- Closes the air passage along the top of a clear SAN breathing trainer, joining three outlet ports to one duct.
- Datum: passage floor z = 0; middle port x = 0.
- The deck below is 109.5 x 15 mm, from x = -63.5 to 46, with a rim up to z = 1. In the rim runs a groove 1 mm wide, down to z = 0, 0.6 mm in from the edge and 0.6 mm from the passage.
- Ports of 10, 5.1 and 5.2 mm at x = -34, 0 and 34; duct mouth 8.3 x 10.6 mm at x = -57.
- Carries up to 1200 cc/s with little loss; the two smaller ports, 42 mm² together, should stay the restriction.
- Suction up to 10 kPa. Any leak falsifies the reading, and nothing may squeeze out into the airway.
- Never opened again. Room above the rim: 25 mm.
- 200,000 a year.

A joint that is never opened and mustn't leak calls for a weld, so the cover is SAN like the deck and is welded ultrasonically all round.

It is an inverted trough, 10 mm high. The passage is about 10.5 x 8.8 mm, or 92 mm², twice the area of the two small ports. The wall is 2.2 mm, the width of the groove and its two 0.6 mm walls, so it covers the whole rim. At 10 kPa the top sees only 0.01 x 10.6² / (2 x 2.2²) = 0.12 MPa.

A tongue 0.7 mm wide and 1 mm deep stands in the groove with 0.15 mm free on each side. Under it a 0.3 mm ridge melts first. The free room is 0.3 mm² in section against 0.12 mm² of melt, so the flash stays in the groove.

Sides with 1° of draft let it leave a straight-pull injection mould. The top is rounded by 7 mm at the far end and 1 mm along the sides.

CAD program (CadQuery, mm):

```python
"""Cover. A trough that joins the three roof ports to the duct.

The origin is midway along the deck, on the face that meets the rim: once welded, x = -8.75, z = 1 from the brief's datum.
"""

import math

import cadquery as cq

DRAFT = 1
DECK_X0, DECK_X1, DECK_W = -63.5, 46, 15
DECK_L = DECK_X1 - DECK_X0
GROOVE_W, GROOVE_H, GROOVE_WALL = 1, 1, 0.6  # takes the cover's tongue; its inner wall keeps the weld out of the air passage
TRAP_W = 0.15  # room for flash on each side of the tongue, 2.5 times what melts
DIRECTOR_H, DIRECTOR_LEAN = 0.3, 45  # ridge under the tongue that melts in the ultrasonic weld
COVER_H, COVER_WALL, COVER_END_R, COVER_EDGE_R = 10, GROOVE_W + 2 * GROOVE_WALL, 7, 1


def seam(inset, width):
    """A band round the joint of deck and cover, inset from their edge."""
    return (
        cq.Workplane("XY")
        .rect(DECK_L - 2 * inset, DECK_W - 2 * inset)
        .rect(DECK_L - 2 * (inset + width), DECK_W - 2 * (inset + width))
    )


def director_side(inset, lean):
    """A block under the tongue whose walls lean inward by lean over the director's height."""
    length, width = DECK_L - 2 * inset, DECK_W - 2 * inset
    return (
        cq.Workplane("XY", origin=(0, 0, -GROOVE_H))
        .rect(length, width)
        .workplane(offset=-DIRECTOR_H)
        .rect(length - 2 * lean, width - 2 * lean)
        .loft()
    )


outside = (
    cq.Workplane("XY")
    .rect(DECK_L, DECK_W)
    .extrude(COVER_H, taper=DRAFT)
    .faces(">Z")
    .edges(">X")
    .fillet(COVER_END_R)
)
cover = outside.faces("<Z").shell(-COVER_WALL)
cover = cover.intersect(outside.faces(">Z").edges("|X").fillet(COVER_EDGE_R))

tongue_inset, tongue_w = GROOVE_WALL + TRAP_W, GROOVE_W - 2 * TRAP_W
tongue = seam(tongue_inset, tongue_w).extrude(-GROOVE_H)

lean = DIRECTOR_H * math.tan(math.radians(DIRECTOR_LEAN))
director = director_side(tongue_inset, lean).cut(director_side(tongue_inset + tongue_w, -lean))

result = cover.union(tongue).union(director)
```
